Four loose gears in a moulded ABS frame share one fixed shaft. It is slid through them from the right-hand side after they are laid in place, each up to 0.15 mm off centre. It must then stay put, yet come out again for repair.

Starting at the outer face of the right-hand support:

- The support is 3.7 mm thick with a 2.05 mm hole. Further walls have the same hole.
- The left-hand support's outer face is at 61.6 mm, also open to the outside.
- Gear bores are 2.08 mm; the gears turn at up to 2,950 rpm, greased.
- On the way in, the shaft passes a 3.6 mm hole in a side wall, 2.0 mm outside the datum. Nothing may stick out into that wall.

Worst load is 18 N, 2.7 mm from a support in a span of 15.2 mm. One per robot, 10,000 a year.

The bores call for a 2.0 mm shaft. In steel the worst bending is 18 x 12.5 x 2.7 / 15.2 = 40 N mm, or 51 MPa, so plain C45 wire is ample. It is headed and pointed cold, then nickel plated.

The tip tapers to 1 mm across over its first millimetre. It enters a bore that is 0.15 mm off centre and lifts the gear into line.

A press fit along the whole length would scrape every wall and gear bore on the way through. Only the last 3 mm has a neck, rolled from 2.08 mm up to a 2.2 mm knurl, which grips in the 3.7 mm support. The rest slides.

A head 3.2 mm across stops the pin at the right depth. It passes the 3.6 mm hole, and at 0.8 mm thick stays clear of the side wall. The shaft is 61.6 mm long under the head, so its tip ends flush at the far support, where a drift can push it out.

The model, in build123d:

```python
"""Gear pin, along z from its tip at z = 0. The brief's datum, the right-hand support's outer face, is under the head at z = 61.6.
The neck is drawn plain, as it is before the knurl is rolled."""

from build123d import *

LEAD_IN = 0.3
FLOAT = 0.2  # end float of a gear at each thrust face
PIN_D = 2.0
PIN_POINT = 0.5
PIN_NECK = (2.08, 3.0)  # the gear pin is pressed only over this knurled neck, up to its head
PIN_HEAD = (3.2, 0.8)
COMPOUND_L = 14.8
SECOND_COMPOUND_X = 12.1
HANGER_X = (SECOND_COMPOUND_X + COMPOUND_L + FLOAT, 30.8)  # carries an end of the gear pin
GEAR_PIN_L = 2 * HANGER_X[1]


def gear_pin_profile():
    r, neck, head = PIN_D / 2, PIN_NECK[0] / 2, PIN_HEAD[0] / 2
    neck_from, top = GEAR_PIN_L - PIN_NECK[1], GEAR_PIN_L + PIN_HEAD[1]
    return [(0, 0), (r - PIN_POINT, 0), (r, 2 * PIN_POINT), (r, neck_from - LEAD_IN), (neck, neck_from), (neck, GEAR_PIN_L), (head, GEAR_PIN_L),
            (head, top - LEAD_IN), (head - LEAD_IN, top), (0, top)]


profile = gear_pin_profile()

with BuildPart() as piece:
    with BuildSketch(Plane.XZ):
        Polygon(*profile, align=None)
    revolve(axis=Axis.Z)

result = piece.part
```
